In our robotic finger, one link makes the fingertip bend as the knuckle bends. Take its lower pivot as the datum, with the finger straight, x to the back and z up.

The upper pivot is at (-3, 30.5). A bronze sleeve is pressed into each end, 4 mm across at the bottom and 3 mm at the top. The link runs inside the finger, in a gap that narrows to 3.8 mm.

It also takes the upper end of the finger's return spring. The spring is 4.8 mm across with 0.5 mm wire. Its end bears at (-6.7, 21) and pushes upward with up to 7.3 N; it must not slip off as the link tilts.

The link carries about 110 N in normal grip. When somebody leans on a straight finger, it sees 970 N of tension. Quantity: 4,000 a year.

All the functions lie in one plane, so the link is laser-cut from 1.52 mm sheet and its two eyes are reamed in a jig. That thickness leaves more than 1 mm on each side in the 3.8 mm gap.

The 970 N pull sets the material. The lower eye is 5.7 mm across round a 4 mm hole: 970 / (1.7 x 1.52) = 375 MPa. Structural steel of the 355 MPa grade would yield, so the link is 42CrMo4, quenched and tempered, which yields at about 900 MPa. Soft-annealed sheet of the same steel yields at about 400 MPa and would leave almost nothing in hand. The upper eye sees 319 MPa, and the straight 2.6 mm bar between them 245 MPa.

An ear reaches forward to the spring. Its lower edge is the seat, and a prong 9.5 mm long points down into the coil. The prong is 3.1 mm wide at its root, in a 3.8 mm bore, and tapers to guide the spring on and keep clear of the wire as the link tilts.

CAD program (build123d, mm):

```python
"""Coupling link."""

import cmath
import math
from build123d import *

SHEET = 1.52
BUSH_D = 4
SLEEVE_D = 3
ANCHOR = complex(3.5, 3)
COUPLER_PIN = complex(0.5, 33.5)
COUPLER_W = 2.6
SLEEVE_EYE_R = 2.5
ANCHOR_EYE_R = 2.85
RETURN_D = 4.8
RETURN_HEAD = complex(-3.2, 24)
PRONG_W, PRONG_L, EAR_H = 3.1, 9.5, 2.4


def xz(p):
    return p.real, p.imag


def outline(corners, inset=0):
    """A closed wire through corners (u, v) or (u, v, radius), moved inward by inset (one number, or one for each edge)."""
    count = len(corners)
    points = [complex(*c[:2]) for c in corners]
    insets = inset if isinstance(inset, list) else [inset] * count
    ways = [(b - a) / abs(b - a) for a, b in zip(points, points[1:] + points[:1])]
    hand = math.copysign(1, sum((a.conjugate() * b).imag for a, b in zip(points, points[1:] + points[:1])))
    bends = []
    for k, corner in enumerate(corners):
        before, after = ways[k - 1], ways[k]
        angle = cmath.phase(after / before)
        point = points[k] + hand * (insets[k - 1] * after - insets[k] * before) / math.sin(angle)
        radius = max(corner[2] - hand * math.copysign(1, angle) * min(insets[k - 1], insets[k]), 0.2) if corner[2:] else 0
        leg = radius * abs(math.tan(angle / 2))
        crown = point + (after - before) / abs(after - before) * radius * (1 / math.cos(angle / 2) - 1)
        bends.append((point - before * leg, crown, point + after * leg))
    edges = []
    for (start, crown, end), following in zip(bends, bends[1:] + bends[:1]):
        if abs(end - start) > 1e-6:
            edges.append(Edge.make_three_point_arc(xz(start), xz(crown), xz(end)))
        if abs(following[0] - end) > 1e-6:
            edges.append(Edge.make_line(xz(end), xz(following[0])))
    return Wire(edges)


def symmetric(corners):
    return [*corners, *((-u, *rest) for u, *rest in corners[::-1])]


def plate(thickness, bars, holes, ear=None, blend=0):
    """A flat link across y: bars are (from, to, width), holes (place, diameter, the eye's radius), the ear is an outline, blend the radius of the inside corners."""
    with BuildPart() as link:
        with BuildSketch(Plane.XZ):
            if ear:
                add(Face(outline(ear)))
            for start, end, width in bars:
                SlotCenterPoint(xz((start + end) / 2), xz(end), width)
            for place, diameter, eye in holes:
                with Locations(xz(place)):
                    Circle(eye)
            if blend:
                offset(amount=blend)
                offset(amount=-blend)
            for place, diameter, eye in holes:
                with Locations(xz(place)):
                    Circle(diameter / 2, mode=Mode.SUBTRACT)
        extrude(amount=thickness / 2, both=True)
    return link.part


top, (x, z), half = COUPLER_PIN - ANCHOR, xz(RETURN_HEAD - ANCHOR), PRONG_W / 2
root, front = top.real * z / top.imag, x - RETURN_D / 2
prong = [(x + u, *rest) for u, *rest in symmetric([(-half, z), (-half, z - 1, 2), (-0.85, z - PRONG_L, 0.8)])]
ear = [(root, z), (root, z + EAR_H), (front, z + EAR_H / 2, 0.6), (front, z), *prong]

result = plate(SHEET, [(0j, top, COUPLER_W)], [(0j, BUSH_D, ANCHOR_EYE_R), (top, SLEEVE_D, SLEEVE_EYE_R)], ear)
```
